- 300 a year: one loose shelf in each kitchen cupboard, for heavy pans.
- The cupboard's side faces are 1160 mm apart. Depths are from the cabinet's front face.
- The front opening is narrower: 1100 mm wide and 633 mm high. With the doors open, their hinges leave 1018 mm of the width.
- Four bought pins carry it, two on each side at depths 180 and 550 mm. Each has a flat metal ledge, 12 mm wide, that reaches 14 mm in from the side.
- Load: 300 N, spread. Pans get dragged forward, and the shelf must not come with them.
- The back panel's face is at depth 607 mm.
- The hinges' mountings reach back to 92 mm. A fitter's screwdriver, 40 mm across, passes upright, centred at 88 mm.
- It must lift out without tools. The air may be dry or steamy.

Over a span of nearly 1.15 m, sag sets the thickness. Edge-glued pine, 22 mm thick and 470 mm deep with its grain lengthwise, drops about 1.4 mm under 300 N.

The front edge is at depth 130 mm, clear of the hinges and of the screwdriver, whose far side is at 108 mm. The rear edge is at 600 mm, 7 mm from the back panel. The length is 1158 mm, 1 mm short at each end.

To stop a dragged pan from pulling the shelf off its pins, four notches in the underside drop over the ledges. Each is 16 mm wide for a 12 mm ledge, so the shelf can shift only 2 mm either way. They are 5 mm deep, run 20 mm in from the end and finish round, as the router leaves them. Lifting the shelf frees it. It is longer than the front opening is wide, so it comes out with one end raised: tilted 30°, it takes up 1014 mm of the width and 598 mm of the height.

The flat ledges spread the load: 75 N on about 150 mm² is 0.5 MPa, too little to dent pine. All the routing is on one face.

The part in FreeCAD (millimetres):

```python
"""Shelf. y runs back from its front edge, which is at depth 130 mm; z = 0 is its upper face."""

import FreeCAD as App
import Part
from FreeCAD import Vector

WIDTH = 1200
BOARD = 20  # sides, bottom, back rail and fronts
FRAME = 22  # stiles, middle and bottom rails, and shelf
INSIDE = WIDTH - 2 * BOARD
SEAT_W, SEAT_L, SEAT_D = 16, 20, 5  # notches in the shelf's underside sit over the ledges, so that it cannot be drawn forward
PIN_INSET = 50
SHELF_L = INSIDE - 2
SHELF_W = 470
SEATS = [PIN_INSET, SHELF_W - PIN_INSET]
HANDS = (-1, 1)


def seat(s, v):
    r = SEAT_W / 2
    tip = s * (SHELF_L / 2 - SEAT_L)
    centre = tip + s * r
    outer = s * (SHELF_L / 2 + SEAT_L)
    a = Vector(centre, v - r, -FRAME)
    b = Vector(outer, v - r, -FRAME)
    c = Vector(outer, v + r, -FRAME)
    d = Vector(centre, v + r, -FRAME)
    outline = Part.Wire([
        Part.LineSegment(a, b).toShape(),
        Part.LineSegment(b, c).toShape(),
        Part.LineSegment(c, d).toShape(),
        Part.Arc(d, Vector(tip, v, -FRAME), a).toShape(),
    ])
    return Part.Face(outline).extrude(Vector(0, 0, SEAT_D))


seats = [seat(s, v) for s in HANDS for v in SEATS]

shelf = Part.makeBox(SHELF_L, SHELF_W, FRAME, Vector(-SHELF_L / 2, 0, -FRAME)).cut(seats)

result = shelf
Part.show(result)
```
